Design the upright body of a six-channel syringe pump, 400 a year. Heights are from its foot, depths from its front face. It stands on M4 screws at x ±26, 8 deep, and Ø2 dowels at x ±16, 2 deep. A manifold bolts to the front, underside at 197, with M3 screws at x ±18, heights 202.5 and 216.5, and Ø3 dowels at 209.5; it pushes up with 237 N, 16 mm in front. Four of its valves, 10 × 30 mm with Ø13 coils, pass through at x ±9 and ±27, height 213.5. Behind, a bearing block 59 mm wide and 16.2 high sits at height 136, 11 deep, on M4 screws at x ±26, height 144.1; it pulls down with 237 N, 20 mm behind the front. A 17 mm wide arm slides through and must stop with its top at 106. Behind, the arm's body and the block's nose are 36 mm wide and reach forward to 6 and 4.5 deep, and a motor plate's 43.8 mm wide tongue reaches to 4. Side covers stand 60 mm apart, on M3 screws 8 deep at heights 16 and 178, a 1 mm deck has its top at 194, and the analyser's M3 screws are at x ±29.5, height 248.

Push and pull are equal but 36 mm apart, so this plate is bent between manifold and bearing block, and harder below the block. I mill it from 12 mm 6061-T6: a 4 mm web with two 8 × 8 mm ribs. Above the block 237 × 20 / 513 mm³ gives 9 MPa, and about 12 MPa where the covers' screw holes cross the ribs. Below it the couple is 237 × 36 = 8532 N mm. Even with all of that carried down to the foot, the section across the slot and the lower cover screws sees 8532 / 354 mm³ = 24 MPa, a tenth of the alloy's yield, so the plate can be thin.

The head stays 12 mm thick where the manifold bolts on. Its windows clear valves and coils by 0.3 mm all round, so the valves go in and out with the manifold. The outer two windows open to the side, as only 0.2 mm of metal would remain there.

Notches 1 mm deep in the ribs carry the bearing block's pull on a shoulder, not on screw friction. The 19 mm slot clears the arm by 1 mm a side, and its upper end is the stop. A groove takes the deck's edge, and the ribs' outer faces carry the covers.

The model, in CadQuery:

```python
"""Face plate. The body: a thin web with the slot, two ribs behind it, and a thick head. Four valves pass through it, coils and all, on the manifold.

The part's z = 0 is its foot. HEIGHT and the sizes that end in _Z are heights above the bench, which lies FOOT_T below that foot.
"""

import math
import cadquery as cq

HEIGHT, DEPTH = 261.3, 145.5
CHANNELS, PITCH = 6, 18
CHANNEL_X = [(k - (CHANNELS - 1) / 2) * PITCH for k in range(CHANNELS)]
EDGE, LEAD_IN = 0.5, 0.3  # chamfers on outer edges and on the mouths of seats
SIDES = (-1, 1)
THREAD_PITCH = {2: 0.4, 2.5: 0.45, 3: 0.5, 4: 0.7}
DRILL_ANGLE = 140
DOWEL_L = 10
SMALL_DOWEL_L = 8
PRESS_HOLE = 2.98
SMALL_SLIP_HOLE = 2.02
DOWEL_DEPTH, SMALL_DOWEL_DEPTH = DOWEL_L / 2 + 1, SMALL_DOWEL_L / 2 + 1
FOOT_T = 10
BODY_W, HEAD_W, WEB_T = 65, 68, 4
HEAD_Z, HEAD_RAMP = 204, 8
BODY_T, RIB_IN, RIB_OUT = 12, 22, 30
CHANNEL_TOP_Z, CHANNEL_R, REBATE_TOP_Z, REBATE_R, THICK_TOP_Z = 197, 5.5, 208, 3.5, 243
SLOT_W, SLOT_Z, SLOT_TOP_Z, SLOT_R = 19, 12, 116, 2
INSERT_X, INSERT_Z, INSERT_D = 29.5, 258, 4.8
LEDGE_W, LEDGE_H, LEDGE_DEPTH, LEDGE_R = 51, 3, 1.5, 2  # the step along the top edge
BODY_SCREWS = [(s * (RIB_IN + RIB_OUT) / 2, (WEB_T + BODY_T) / 2) for s in SIDES]
BODY_DOWELS = [(s * 16, WEB_T / 2) for s in SIDES]
BODY_THREAD, NOTCH, NOTCH_PLAY, GROOVE_W, GROOVE_DEPTH = 11.5, 1, 0.2, 1.5, 2
MANIFOLD_D = 30
MANIFOLD_H = 33
MANIFOLD_Z = 207
MANIFOLD_SCREWS = [(s * PITCH, z) for s in SIDES for z in (5.5, 19.5)]
MANIFOLD_DOWELS = [(s * PITCH, 12.5) for s in SIDES]  # they take the thrust of the plungers
VALVE_Z = MANIFOLD_Z + MANIFOLD_H / 2
VALVE_W = 10
VALVE_H = 30
COIL_D = 13
WINDOW_PLAY = 0.6
THREAD_L = 104
SPACER_L = 2
BEARING_708 = (8, 12.5, 22, 7)
SHIM_T = 0.2  # inside the bearing block, on top of its two bearings
BEARING_FLOAT = 0.5
POST_H = 23.5
PLATE_Z = FOOT_T + POST_H
PLATE_T = 6
PLATE_TOP_Z = PLATE_Z + PLATE_T
SCREW_Z = PLATE_TOP_Z + BEARING_FLOAT + SPACER_L
BLOCK_Z = SCREW_Z + THREAD_L
BLOCK_H = SPACER_L + 2 * BEARING_708[3] + SHIM_T
BLOCK_THREAD = 7.1
SHEET_T = 1
BACK_Y, DECK_Z = DEPTH - MANIFOLD_D, 204
COVER_SCREW_Y, COVER_SCREW_Z = (BODY_SCREWS[0][1], BACK_Y - 8), (26, 188)


def symmetric(right):
    """A closed outline from its right half, corners (x, y) listed from the bottom up."""
    return right + [(-x, y) for x, y in reversed(right)]


def oblong(plane, width, y0, y1, radius, depth, x=0):
    """A block on this plane, with its corners rounded."""
    block = plane.moveTo(x, (y0 + y1) / 2).rect(width, y1 - y0).extrude(depth)
    return block.edges("|Y").fillet(radius) if radius else block


FACE_OUTLINE = symmetric([(BODY_W / 2, FOOT_T), (BODY_W / 2, HEAD_Z - HEAD_RAMP), (HEAD_W / 2, HEAD_Z), (HEAD_W / 2, HEIGHT)])


def front(y, base=0):
    """Faces the viewer; its second coordinate is the height, for a piece whose origin stands at base."""
    return cq.Workplane("XZ", origin=(0, y, -base))


def point_length(d):
    return d / 2 / math.tan(math.radians(DRILL_ANGLE / 2))


def tap_drill(d):
    return round(d - THREAD_PITCH[d], 2)


def drill_depth(d, thread):
    """Full-diameter depth of the drilled hole under a blind thread."""
    return round(thread + 2 * THREAD_PITCH[d], 1)


def bore(*steps, mouth=0):
    """A round blind hole down from the origin, in steps of (diameter, depth), with a chamfered mouth and a point."""
    rim, top = [(0, 0)], 0
    if mouth:
        rim, top = [(0, 0), (steps[0][0] / 2 + mouth, 0)], mouth
    for d, depth in steps:
        rim, top = rim + [(d / 2, -top), (d / 2, -depth)], depth
    rim.append((0, -top - point_length(steps[-1][0])))
    return cq.Workplane("XZ").polyline(rim).close().revolve(360, (0, 0, 0), (0, 1, 0)).val()


def tapped(d, thread):
    return bore((d, thread), (tap_drill(d), drill_depth(d, thread)))


def dowel_hole(d, depth):
    return bore((d, depth), mouth=LEAD_IN)


face, back = front(0, FOOT_T), front(BODY_T, FOOT_T)

plate = (
    back.polyline(FACE_OUTLINE).close().extrude(BODY_T)
    .edges("|Y and (not (<Z or >Z))").fillet(10)
    .cut(oblong(back, SLOT_W, SLOT_Z, SLOT_TOP_Z, SLOT_R, BODY_T))
    .faces("<Y").edges().chamfer(EDGE)
    .cut(oblong(face, LEDGE_W, HEIGHT - LEDGE_H, HEIGHT + LEDGE_H, LEDGE_R, -LEDGE_DEPTH))
)

# the hollows behind the web
plate = plate.cut(oblong(back, 2 * RIB_IN, 0, CHANNEL_TOP_Z, CHANNEL_R, BODY_T - WEB_T))
for s in SIDES:
    plate = plate.cut(oblong(back, 10, 0, REBATE_TOP_Z, REBATE_R, BODY_T - WEB_T, x=s * (RIB_OUT + 5)))
plate = (
    plate
    .cut(oblong(back, 2 * HEAD_W, THICK_TOP_Z, HEIGHT + 1, 0, BODY_T - WEB_T))
    .cut(oblong(back, HEAD_W, BLOCK_Z, BLOCK_Z + BLOCK_H + NOTCH_PLAY, 0, NOTCH))
    .cut(oblong(back, HEAD_W, DECK_Z - (SHEET_T + GROOVE_W) / 2, DECK_Z + (GROOVE_W - SHEET_T) / 2, 0, GROOVE_DEPTH))
)

# windows for the valves and their coils
windows = [(x, VALVE_Z) for x in CHANNEL_X[1:-1]]
plate = (
    plate
    .cut(back.pushPoints(windows).slot2D(VALVE_H + WINDOW_PLAY, VALVE_W + WINDOW_PLAY, 90).extrude(BODY_T))
    .cut(back.pushPoints(windows).circle((COIL_D + WINDOW_PLAY) / 2).extrude(BODY_T))
    .cut(
        back.pushPoints([(s * HEAD_W / 2, VALVE_Z) for s in SIDES])
        .rect(HEAD_W - 2 * CHANNEL_X[-2], VALVE_H - VALVE_W)  # the outer windows are open to the side
        .extrude(BODY_T)
    )
)

# holes from the front
plate = (
    plate
    .cut(back.pushPoints([(x, MANIFOLD_Z + z) for x, z in MANIFOLD_SCREWS]).circle(3 / 2).extrude(BODY_T))  # M3
    .cut(
        face.pushPoints([(x, MANIFOLD_Z + z) for x, z in MANIFOLD_DOWELS])
        .eachpoint(dowel_hole(PRESS_HOLE, DOWEL_DEPTH), True)
    )
    .cut(back.pushPoints([(s * INSERT_X, INSERT_Z) for s in SIDES]).circle(INSERT_D / 2).extrude(BODY_T))
)

# holes from the back, the foot and the sides
plate = (
    plate
    .cut(
        cq.Workplane("ZX", origin=(0, BODY_T - NOTCH, BLOCK_Z + BLOCK_H / 2 - FOOT_T))
        .pushPoints([(0, x) for x, _ in BODY_SCREWS])
        .eachpoint(tapped(4, BLOCK_THREAD), True)
    )
    .cut(
        cq.Workplane("YX").pushPoints([(y, x) for x, y in BODY_SCREWS])
        .eachpoint(tapped(4, BODY_THREAD), True)
    )
    .cut(
        cq.Workplane("YX").pushPoints([(y, x) for x, y in BODY_DOWELS])
        .eachpoint(dowel_hole(SMALL_SLIP_HOLE, SMALL_DOWEL_DEPTH), True)
    )
    .cut(
        cq.Workplane("YZ").pushPoints([(COVER_SCREW_Y[0], z - FOOT_T) for z in COVER_SCREW_Z])
        .circle(3 / 2).extrude(RIB_OUT, both=True)  # M3
    )
)

result = plate
```
